When a mower is lifted, its caster stem drops, and switches on a small board must notice. This cap keeps the wet stem apart from the dry room with the board. Datum: the stem's axis; z 0 is the top of the stem's tower.

- Tower: 28.6 mm outside, 22.8 mm inside, with a ball bearing flush with its top. The cap must keep the outer ring (17.5 to 22 mm) down and leave the rest free.
- Two holes for 3.5 mm thread-forming screws at y ±21.
- The stem carries a magnet whose top is at z 15; it drops 6 mm. A 16 mm washer moves with it.
- A spring, 11.8 mm across, stands on the washer at z 8.55. It is 26.5 mm long when free, with 0.31 N/mm, and must push down with 6 N.
- Board: 50 x 28 mm, with holes at x ±20; underside at most 5 mm above the magnet.
- 60,000 a year.

The spring fixes the height. For 6 N it must be 19.4 mm shorter than when free, so the cap's roof lies at z 15.6, just 0.6 mm above the magnet. The roof is only 1.6 mm thick, and plastic lets the field through: two posts hold the board at z 19, 4 mm from the magnet.

The dome's bore is 18 mm. It lets the washer pass and frees the bearing's inner parts, while the plate round it rests on the outer ring.

Between the bearing's seat and the tower's outside there is just room for a 24 x 1.5 mm O-ring. Its groove, 1.15 mm deep, is in the cap's foot and squeezes it by 23%. The plate is 3 mm thick and shaped like a diamond, with the screws in one diagonal and the board's posts in the other.

Moulded in ASA, it parts at the foot and needs no slide.

CAD program (build123d, mm):

```python
"""Lift sensor cap. Here z 0 is the ground, 140 mm under the top of the stem's tower."""

import math
from build123d import *

WALL = 3  # inner mouldings
SMALL_PILOT = 2.8
SMALL_CLEAR = 4.1
SMALL_BOSS = 7.5
MAGNET = (6, 5)
RING_SEAT = (8.3, 1.15)
CASTER_BEARINGS = (108, 133)
TOWER_TOP = CASTER_BEARINGS[1] + 7
STEM_TOP = TOWER_TOP + 10
LIFT_BOARD_Z = TOWER_TOP + 19
CAP_SCREWS, LIFT_HOLES = [(0, -21), (0, 21)], [(-20, 0), (20, 0)]


def tan(degrees):
    return math.tan(math.radians(degrees))


def turns(corners):
    """Each corner with its radius, and the directions in which the outline comes and goes."""
    points = [Vector(c[0], c[1]) for c in corners]
    for k, c in enumerate(corners):
        yield points[k], c[2] if len(c) > 2 else 0, (points[k] - points[k - 1]).normalized(), (points[(k + 1) % len(points)] - points[k]).normalized()


def inset(corners, by):
    moved = []
    for p, r, come, go in turns(corners):
        q = p + Vector(-come.Y - go.Y, come.X + go.X) * (by / (1 + come.dot(go)))
        moved.append((q.X, q.Y, max(r - math.copysign(1, come.cross(go).Z) * by, 0.3) if r else 0))
    return moved


def rim_edges(corners, z):
    arcs = []
    for p, r, come, go in turns(corners):
        p, half = p + Vector(0, 0, z), math.acos(max(-1, min(1, come.dot(go)))) / 2
        arcs.append((p - come * r * math.tan(half), p + (go - come).normalized() * r * (1 / math.cos(half) - 1), p + go * r * math.tan(half)) if r else (p,))
    edges = []
    for arc, following in zip(arcs, arcs[1:] + arcs[:1]):
        if len(arc) == 3:
            edges.append(Edge.make_three_point_arc(*arc))
        edges.append(Edge.make_line(arc[-1], following[0]))
    return edges


def outline(corners, z=0):
    return Wire(rim_edges(corners, z))


def flank(low, high):
    """The face between two edges of a drafted body: a plane or a cone where it can be."""
    a, b, c, d = low @ 0, low @ 1, high @ 1, high @ 0
    if low.geom_type == GeomType.LINE and (b - a).normalized().cross((c - d).normalized()).length < 1e-7:
        return Face(Wire.make_polygon([a, b, c, d]))
    if low.geom_type == GeomType.CIRCLE and math.dist(tuple(low.arc_center)[:2], tuple(high.arc_center)[:2]) < 1e-7:
        return Face.revolve(Edge.make_line(a, d), math.degrees(low.length / low.radius), Axis(low.arc_center, (a - low.arc_center).cross(low % 0)))
    return Face.make_surface_from_curves(low, high)


def stack(*levels):
    """A body with straight flanks through (outline, z) levels."""
    rings = [rim_edges(corners, z) for corners, z in levels]
    flanks = [flank(*pair) for low, high in zip(rings, rings[1:]) for pair in zip(low, high)]
    return Solid(Shell([Face(Wire(rings[0])), *flanks, Face(Wire(rings[-1]))]))


def block(corners, z0, z1, draft=1):
    """It has this outline at z0, and narrows toward z1."""
    return stack((corners, z0), (inset(corners, tan(draft) * abs(z1 - z0)), z1))


def turned(*profile):
    """A body of revolution about z from corners (r, z, radius)."""
    return Solid.revolve(Plane.XZ * Face(outline(profile)), 360, Axis.Z)


def peg(d, z0, z1, draft=0.6):
    """A round boss or hole of diameter d at z0 that narrows toward z1."""
    return turned((0, z0), (d / 2, z0), (d / 2 - tan(draft) * abs(z1 - z0), z1), (0, z1))


def tube(d, bore, z0, z1, draft=0.6):
    """A boss whose free end, at z0, has this diameter and bore."""
    grow = tan(draft) * abs(z1 - z0)
    return turned((bore / 2, z0), (d / 2, z0), (d / 2 + grow, z1), (bore / 2 - grow, z1))


LIFT_ROOF = STEM_TOP + MAGNET[1] + 0.6

roof = LIFT_ROOF
with BuildPart() as cap:
    add(block([(28, 0, 5), (0, 31, 7), (-28, 0, 5), (0, -31, 7)], TOWER_TOP, TOWER_TOP + WALL, 2))
    add(peg(22, TOWER_TOP + 1, roof + 1.6, 1))
    add(peg(18, TOWER_TOP - 1, roof, 1), mode=Mode.SUBTRACT)
    add(turned((11.7, TOWER_TOP - 1), (13.9, TOWER_TOP - 1), (13.8, TOWER_TOP + RING_SEAT[1]), (11.8, TOWER_TOP + RING_SEAT[1])), mode=Mode.SUBTRACT)  # for the O-ring
    with Locations(*LIFT_HOLES):
        add(tube(SMALL_BOSS, SMALL_PILOT, LIFT_BOARD_Z, TOWER_TOP + WALL))
    with Locations(*CAP_SCREWS):
        add(peg(SMALL_CLEAR, TOWER_TOP - 0.5, TOWER_TOP + WALL + 0.5, -1), mode=Mode.SUBTRACT)

result = cap.part
```
